A high-voltage feedthrough seals to its port through a CF16 copper gasket, 21.25 mm outside and 2 thick, and this ring carries the feedthrough's sealing edge. Taking the flange face as datum, the edge belongs on an 18.3 mm circle, 0.65 mm deep, with a 20 degree outer flank. A loose bolt flange surrounds the ring with a 21.4 mm recess; its shoulder, 5 mm deep and open to 19.1 mm in the middle, pushes the ring forward as six M4 screws draw the faces together. From behind comes a thin metal sleeve, 19 mm outside and 16 mm bore, to be joined leak-tight with its end 3.5 mm behind the face. The joint is baked at 250 °C. 300 are needed a year.

Putting the edge on its own ring lets the 20 degree flank run out at the rim, so an ordinary turning tool reaches the tip and both flanks in one chucking. The ring is turned from electroslag-remelted 304L bar and parted off, with the knife edge cut last so that nothing touches it afterwards. In ordinary bar, inclusions run lengthwise and could leak through the 2.3 mm between the vacuum and the socket's floor.

The outside is 21.3 mm, 0.1 less than the recess, so the flange can turn on it to line up its holes. At the back a 19.1 mm socket, 1.5 mm deep, centres the sleeve. Both bores are 16 mm and meet flush, which allows a weld from the vacuum side with no crevice there. The flange's shoulder pushes on the end of the 1.1 mm wall round the socket, which is 0.9 mm wide inside its chamfer.

CAD program (CadQuery, mm):

```python
"""Feedthrough knife ring."""

from math import radians, tan
import cadquery as cq

CF16 = dict(bore=16, recess=21.4, knife=18.3, seat=5)
KNIFE_DEPTH, KNIFE_ANGLE, KNIFE_BACK, RECESS_DEPTH = 0.65, 20, 0.2, 1.2
HOLE_EDGE = 0.2
FIT = 0.1  # play of the ring in the loose flange's recess, and of the sleeve in its weld socket
SLEEVE_D = 19
SLEEVE_Z = 3.5
FEEDTHROUGH_KNIFE = (CF16, CF16["recess"] - FIT, SLEEVE_D + FIT, SLEEVE_Z)


def turned(profile):
    """A solid of revolution about z, from (radius, z) corners."""
    return cq.Workplane("XZ").polyline(profile).close().revolve(360, (0, 0, 0), (0, 1, 0))


def knife_edge(cf, outside):
    """Section of a CF knife edge from the bore to that diameter; the flange's face is z = 0."""
    tip, r = cf["knife"] / 2, outside / 2
    trough = KNIFE_DEPTH + (r - tip) * tan(radians(KNIFE_ANGLE))
    return [(cf["bore"] / 2, RECESS_DEPTH), (tip - KNIFE_BACK, RECESS_DEPTH), (tip, KNIFE_DEPTH), (r, trough)]


def knife_ring(cf, outside, tube_d, end):
    """A knife edge that faces -z. Behind it is a weld socket whose floor is at end, or a stub that reaches so far."""
    r, seat = outside / 2, cf["seat"]
    return turned([*knife_edge(cf, outside), (r, seat - HOLE_EDGE), (r - HOLE_EDGE, seat), (tube_d / 2, seat), (tube_d / 2, end), (cf["bore"] / 2, end)])


result = knife_ring(*FEEDTHROUGH_KNIFE)
```
